This part carries a 2.2 kg disruptor and a camera on a robot's forearm, and after every removal it must go back with the same aim; 20 a year, outdoors. It screws sideways to a bracket with two M5 threads 14 mm apart along its length and two 5 mm dowels, one above the other, midway between them; measured forward from the dowels, the disruptor's saddle stands on top at 91 mm with two M5 threads 20 mm apart, an interlock box hangs below at 45 mm on M4 screws 52 mm apart, and the camera's post takes the front end at 177 mm, in a socket 32 mm deep, with two M4 screws 10 mm apart, one above the other. The disruptor's body passes 27 mm above the part's middle, and a knock of 150 N may hit the camera sideways.

The rail comes off at one joint, so there the dowels locate and the screws only clamp. The dowels are tight in the bracket and slide in 5.02 mm holes here, 13 mm apart, so the rail comes off by hand and returns to the same angle.

Square bar gives each neighbour a flat face at right angles. I mill it from 22 mm 6061, 192 mm long. A knock of 150 N on the camera, some 167 mm ahead of the dowels, bends the rail with 25 N m. At the section with both dowel holes that bending alone gives about 26 MPa. The top stays 16 mm below the disruptor's body.

The bracket's screws are counterbored 6 mm into the side, and the saddle's 6 mm into the underside, so the saddle can be changed from below. M4 threads take the interlock box underneath and the camera's post on the front end. Five shallow slots cross the top. Tumbling takes the burrs off.

The part in OpenSCAD (millimetres):

```openscad
/* Tool rail. x runs forward, with the dowels at x = -127; z = 0 is its middle, and the bracket is on the -y side.
RAIL_Z and POST_SCREW_Z are heights from the disruptor's axis. */

$fn = 96;
eps = 0.01;

PITCH = 0.7;  // M4, ISO 261, coarse
CLEAR = 5.5;  // M5, ISO 273, medium
COUNTERBORE = 9.5;
RAIL_X = [-142, 50];
RAIL_Z = -66;
RAIL_W = 22;
RAIL_SCREW_X = [-134, -120];
RAIL_PIN = 5;  // the pins keep the aim
RAIL_PIN_Z = [-6.5, 6.5];
INTERLOCK_X = -82;
INTERLOCK_SCREWS = [-26, 26];
SADDLE_X = -36;
SADDLE_FEET = [-10, 10];
POST_SCREW_Z = [RAIL_Z - 5, RAIL_Z + 5];

// Holes start at z = 0 and go down; z points out of the metal.
module drill(d, depth) {
    translate([0, 0, -depth])
        cylinder(d = d, h = depth + eps);
}

module tap(d, depth) {
    drill(d, depth);
    drill(d - PITCH, depth + 2 * PITCH);
}

module counterbore(sunk) {
    drill(CLEAR, RAIL_W + eps);
    drill(COUNTERBORE, sunk);
}

difference() {
    translate([RAIL_X[0], -RAIL_W / 2, -RAIL_W / 2])
        cube([RAIL_X[1] - RAIL_X[0], RAIL_W, RAIL_W]);

    // Slots across the top
    for (k = [0:4])
        translate([RAIL_X[0] + 34 + 12 * k - 6.5 / 2, -RAIL_W / 2 - eps, RAIL_W / 2 - 3])
            cube([6.5, RAIL_W + 2 * eps, 3 + eps]);

    // Bracket screws
    for (x = RAIL_SCREW_X)
        translate([x, RAIL_W / 2, 0])
            rotate([-90, 0, 0])
                counterbore(6);

    // Saddle screws
    for (x = SADDLE_FEET)
        translate([SADDLE_X + x, 0, -RAIL_W / 2])
            rotate([180, 0, 0])
                counterbore(6);

    // Post screws
    for (z = POST_SCREW_Z)
        translate([RAIL_X[1], 0, z - RAIL_Z])
            rotate([0, 90, 0])
                tap(4, 11);

    // Interlock screws
    for (x = INTERLOCK_SCREWS)
        translate([INTERLOCK_X + x, 0, -RAIL_W / 2])
            rotate([180, 0, 0])
                tap(4, 11);

    // Dowels
    for (z = RAIL_PIN_Z)
        translate([(RAIL_SCREW_X[0] + RAIL_SCREW_X[1]) / 2, RAIL_W / 2, z])
            rotate([-90, 0, 0])
                drill(RAIL_PIN + 0.02, RAIL_W + eps);
}
```
